The carrier's painted cover comes down over a steel skirt, and where they meet we need a soft seat that stops rattling and keeps floor dust out. This is the front half, 200 a year.

Use x from the middle of the vehicle, forward negative, and heights from the floor. The body is 1,310 x 600 mm in plan, with a 100 mm flat at the nose, bows of 750 mm radius and corners of 85 mm. The cover's 1.5 mm wall follows that outline. The skirt's outer face is 3 mm inside it.

The cover's lower edge is at 60 mm from the nose back to x = -155, then climbs straight to 147 mm at x = 0, where the rear half begins. The skirt continues 8 mm above that edge. A bumper needs the nose up to at least 40 mm. The cover weighs under 11 kg and is lifted off for service. Eight M6 screws hold tabs of its top down on the steel side beams, whose upper faces are at 200.5 mm.

The step between skirt and cover is 3 mm, so a 3 mm rubber strip fills it and finishes flush with the paint. The cover's 1.5 mm edge presses on the strip's top all along the seam. The beams stop the cover, so a strip that ended level with that edge would only touch it: with 0 mm of squeeze on the rubber, a seam that is half a millimetre out lets dust in and leaves room to rattle. The strip's top therefore stands 1 mm above the cover's edge all along, and such a seam still has half a millimetre of squeeze. I ask the rear strip's designer for the same 1 mm and the same sheet. That sheet is soft closed-cell EPDM, not solid. Pressing the cover's edge 1 mm into solid rubber takes about 2 N per mm, some 7,000 N over the 3.6 m of seam round both halves, and the eight tabs of 1.5 mm sheet would bend for good long before that. Closed-cell rubber takes about 0.13 N per mm, some 60 N at each screw, so the tabs can hold the edge down on it.

EPDM stands dust and ageing. I cut the strip flat from sheet, including its climb toward the middle, and bond it cold round the skirt. Cured rubber would not keep a shape set by warmth, and needs none here: the 85 mm corners stretch the strip's outer face by under 2%, which pulls only lightly at its bond. A moulding would need a tool that follows the whole nose, for 200 a year.

The strip is 17 mm high, measured upright, along its full length. At the nose it covers 44 to 61 mm, which gives a useful width for bonding and leaves the bumper everything below. It ends square at x = 0 against the rear strip.

CAD program (build123d, mm):

```python
"""Front rub strip, cut from soft closed-cell EPDM sheet."""

from functools import cache
from math import cos, radians, sin
from build123d import *

BODY_L, BODY_W = 1310, 600
END_FLAT = 100  # a flat in the bowed end seats the panel units
END_R, END_BOW, CORNER_R = 750, 13, 85
END_LINK = ((BODY_W - END_FLAT) / 2 - CORNER_R - (END_R - CORNER_R) * sin(radians(END_BOW))) / cos(radians(END_BOW))
COVER_TOP = 202
SEAM_LOW, SEAM_HIGH, SEAM_RISE = 60, 147, 155  # the cover's lower edge climbs over SEAM_RISE to the middle
STRIP_T, STRIP_H, STRIP_SQUEEZE = 3, 16, 1  # thickness; height below the seam; and above it, where the cover's edge sinks in


@cache
def plan(inset=0):
    """The body's outline, drawn in by inset."""
    end, side = BODY_L / 2 - inset, BODY_W / 2 - inset
    with BuildSketch() as outline:
        with BuildLine():
            flat = Line((end, 0), (end, END_FLAT / 2))
            bow = JernArc(flat @ 1, flat % 1, END_R - inset, END_BOW)
            link = PolarLine(bow @ 1, END_LINK, 90 + END_BOW)
            corner = JernArc(link @ 1, link % 1, CORNER_R - inset, 90 - END_BOW)
            Polyline(corner @ 1, (0, side), (0, 0), (end, 0))
        make_face()
        mirror(about=Plane.XZ)
        mirror(about=Plane.YZ)
    return outline.sketch


def band(inset, thickness):
    """A wall in plan, all round the body."""
    return plan(inset) - plan(inset + thickness)


def seam_field(end, below, above, low=None, high=None):
    """One end of the body in side view, from the seam less below (or from low) to the seam plus above (or to high)."""
    far = end * BODY_L
    seam = [(0, SEAM_HIGH), (far, SEAM_HIGH)] if end > 0 else [(0, SEAM_HIGH), (-SEAM_RISE, SEAM_LOW), (far, SEAM_LOW)]
    lower = [(0, low), (far, low)] if low else [(x, z - below) for x, z in seam]
    upper = [(0, high), (far, high)] if high else [(x, z + above) for x, z in seam]
    with BuildSketch(Plane.XZ) as field:
        with BuildLine():
            Polyline(*lower, *reversed(upper), close=True)
        make_face()
    return field.sketch


end = -1

with BuildPart() as strip:
    extrude(band(0, STRIP_T), COVER_TOP)
    extrude(seam_field(end, STRIP_H, STRIP_SQUEEZE), BODY_W, both=True, mode=Mode.INTERSECT)

result = strip.part
```
